Reinforcing cages up to 1,500 mm across pass through a turning ring. The drum is the ring's inner shell. Lengths count from the ring's middle plane.
- A track web, 30 mm thick with a 1,560 mm bore, sits round it on the middle plane and carries the tyre on which the ring runs.
- A toothed rim with a 1,556 mm bore slides on from the chain side and lies between 63.7 and 78.3 mm. It must run true with the tyre.
- Four spoke supports, 90° apart, stand on the drum's inside. They bring in 22.1 kN of cage weight, which travels round as the ring turns, 8.8 kN along the axis and 4,992 N m.
- Guard sheets with a 1,566 mm opening have their back faces 100 mm either side of the middle plane. No finger may pass between sheet and drum.
- Make 120 a year.

A shell this wide and thin is cheapest as a strip of S235 plate, rolled and butt welded. The 10 mm wall inside the web gives a 1,540 mm bore, so a 1,500 mm cage has 20 mm to spare on each side between the spoke supports.

The drum is 200 mm long, so both ends come level with the backs of the guard sheets. That leaves only a narrow ring open: 3 mm at the plain end and about 5 mm at the rim's end. A shorter drum would open a way in behind the sheet.

A rolled surface can't centre a chain wheel. The last 38.3 mm on the chain side is therefore turned to 1,555.6 mm, 0.2 mm a side under the rim's bore, in one setting with the tyre after welding and stress relief. The seat runs 2 mm past the rim's inner face, and a 1 mm chamfer leads the rim on. The wall under it is still 7.8 mm. How far the ring bends under the cage remains to be tested.

CAD program (CadQuery, mm):

```python
"""Drum. z = 0 is its plain end, and the ring's middle plane lies at z = 100.
Its +Z end is the toothed rim's seat, turned in one setting with the tyre.
"""

import cadquery as cq

BORE_R, DRUM_R, DRUM_W = 770, 780, 200
RIM_T = 14.6
RIM_BORE_R, RIM_PLAY = 778, 0.2  # the rim is centred on a turned seat of the drum
LEAD_IN = 1
RELIEF_W = 2
CHAIN_Y = 71
RIM_Y = CHAIN_Y - RIM_T / 2
RIM_SEAT_L = DRUM_W / 2 - RIM_Y + RELIEF_W

seat = RIM_BORE_R - RIM_PLAY
drum = (
    cq.Workplane("XY")
    .circle(DRUM_R)
    .extrude(DRUM_W - RIM_SEAT_L)
    .union(cq.Workplane("XY").circle(seat).extrude(DRUM_W))
    .faces(">Z")
    .edges()
    .chamfer(LEAD_IN)
    .faces(">Z")
    .workplane()
    .hole(2 * BORE_R)
)

result = drum
```
